- Road wheel for a solar toy car of about 90 g, used on floors and playgrounds.
- Axle: plain 2 mm steel (1.984 to 2.010 mm), ending 38 mm from the car's centre plane. A collar on it ends at 21.9 mm. The car may be 90 mm wide.
- The driven axle turns at 189 rpm with 3.4 mN m. The car must reach 0.4 m/s and push with at least 0.1 N.
- A 30.7 mm gear on that axle has to stay 5 mm off the ground.
- Load: 12.5 N downwards when a child leans on the car.
- Pupils fit the wheel by hand, without tools or glue.
- 80,000 a year, from two-part moulds.

Speed and ground clearance both ask for at least 41 mm of diameter. I take 45 mm: 189 rpm then gives 0.45 m/s, the gear clears the ground by 7.1 mm, and the push is 3.4 / 22.5 = 0.15 N at the tread, if the floor grips.

A smooth floor may not. About half the car's weight, 0.44 N, rests on the driven wheels, and bare HDPE with a friction of 0.2 to 0.3 passes on only 0.09 to 0.13 N. At the low end a bare wheel misses the 0.1 N by 0.01 N. So the wheel has a seat of 42 mm round its tread for a rubber O-ring, 40 mm inside and 2 mm thick. Stretched by 5%, the ring thins to 1.95 mm and makes the wheel 45.9 mm. With a friction of 0.5 the floor then takes up to 0.22 N, and the push is 3.4 / 22.95 = 0.15 N. The speed stays at 0.45 m/s, and the gear clears the ground by 7.6 mm.

The seat is 2.2 mm wide and 1.46 mm deep, to hold the ring when the car is shoved sideways. A plain groove would be an undercut in a two-part mould. So each face has six shoulders with gaps between them, and each shoulder stands opposite a gap in the other face, through which the mould reaches the seat. The ring stands out 0.49 mm past the shoulders. If it flattens when a child leans on the car, they carry the load.

Pupils stretch the ring on by hand. The free wheels get one too, as they would rattle on bare shoulders. The ring is a bought piece, which I ask the lead engineer to add to the kit: four a car, 80,000 a year.

HDPE stretches over the shaft without cracking. The hub is 6.4 mm long, but only the middle 3.6 mm of its bore is tight, at 1.95 mm. The ends are 2 mm and guide the wheel on straight. That keeps the force to an estimated 34 to 98 N, of which the upper end will be hard for a young child. The price is a modest grip on the axle, which needs a test when warm.

Six round spokes, 3.4 mm at the hub and 4.8 mm at the rim, join a rim 5.5 mm wide. All but the ring's seat and its gaps tapers from the middle plane, where the mould parts. Round the seat, the parting steps up and down between the shoulders. The hub's end sits flush with the axle's.

CAD program (FreeCAD, mm):

```python
"""Wheel. Its axis is z, and its middle plane, z = 0, lies 34.8 mm from the car's centre plane."""

import FreeCAD as App
import Part
from FreeCAD import Vector
from math import radians, tan

shaft_d = 2
press_bore = 1.95  # 0.05 tight on a plain shaft
lead_in = 0.3
wheel_d, wheel_width, rim_bore = 45, 5.5, 35  # without the rubber ring
seat_d, seat_width = 42, 2.2  # for an O-ring 40 x 2
gap_length, gap_deep = 12.5, 1  # between the shoulders that hold the ring; so deep below its seat
rim_round, rim_draft = 1.2, 2
spokes, spoke_inner, spoke_outer = 6, 3.3, 4.9
hub_d, hub_length, hub_round = 5, 6.4, 0.8
hub_grip = 3.6  # only the bore's middle is tight, so that a hand can press the wheel on

origin, z_axis = Vector(0, 0, 0), Vector(0, 0, 1)


def turned(points):
    """The solid that a profile of (radius, z) points makes around z."""
    corners = [Vector(r, 0, z) for r, z in points]
    return Part.Face(Part.makePolygon(corners + corners[:1])).revolve(origin, z_axis, 360)


def end_circles(shape, z):
    """The round edges at the heights z and -z."""
    return [e for e in shape.Edges if isinstance(e.Curve, Part.Circle) and abs(abs(e.CenterOfMass.z) - z) < 1e-5]


def bore(d, bottom, top, lower=0, upper=0):
    """A hole along z, with a lead-in of that size at its lower and its upper end."""
    r = d / 2
    foot = [(r + lower, bottom), (r, bottom + lower)] if lower else [(r, bottom)]
    head = [(r, top - upper), (r + upper, top)] if upper else [(r, top)]
    return turned([(0, bottom), *foot, *head, (0, top)])


outer, inner, half = wheel_d / 2, rim_bore / 2, wheel_width / 2
lean = half * tan(radians(rim_draft))
spoke_from, spoke_to = hub_d / 4, inner + rim_round

rim = turned([(inner, 0), (inner + lean, -half), (outer - lean, -half), (outer, 0), (outer - lean, half), (inner + lean, half)])
rim = rim.makeFillet(rim_round, end_circles(rim, half))

hub_r, hub_end = hub_d / 2, hub_d / 2 - hub_length / 2 * tan(radians(rim_draft))
hub = turned([(0, -hub_length / 2), (hub_end, -hub_length / 2), (hub_r, 0), (hub_end, hub_length / 2), (0, hub_length / 2)])
hub = hub.makeFillet(hub_round, end_circles(hub, hub_length / 2))

spoke = Part.makeCone(spoke_inner / 2, spoke_outer / 2, spoke_to - spoke_from, Vector(spoke_from, 0, 0), Vector(1, 0, 0))
arms = [spoke.rotated(origin, z_axis, i * 360 / spokes) for i in range(spokes)]
wheel = rim.multiFuse([hub] + arms).removeSplitter()

# the ring's seat
seat_base = Vector(0, 0, -seat_width / 2)
seat = Part.makeCylinder(seat_d / 2 + outer, seat_width, seat_base).cut(Part.makeCylinder(seat_d / 2, seat_width, seat_base))
wheel = wheel.cut(seat)

for way in (1, -1):  # one face's gaps lie opposite the other's shoulders, so that the mould can open
    bottom = seat_width / 2 if way > 0 else -seat_width / 2 - half
    gap = Part.makeBox(outer, gap_length, half, Vector(seat_d / 2 - gap_deep, -gap_length / 2, bottom))
    for i in range(spokes):
        wheel = wheel.cut(gap.rotated(origin, z_axis, way * 90 / spokes + i * 360 / spokes))

wheel = wheel.cut(Part.makeCylinder(press_bore / 2, hub_length, Vector(0, 0, -hub_length / 2)))
wheel = wheel.cut(bore(shaft_d, hub_grip / 2, hub_length / 2, upper=lead_in))
wheel = wheel.cut(bore(shaft_d, -hub_length / 2, -hub_grip / 2, lower=lead_in))

result = wheel.removeSplitter()
Part.show(result)
```
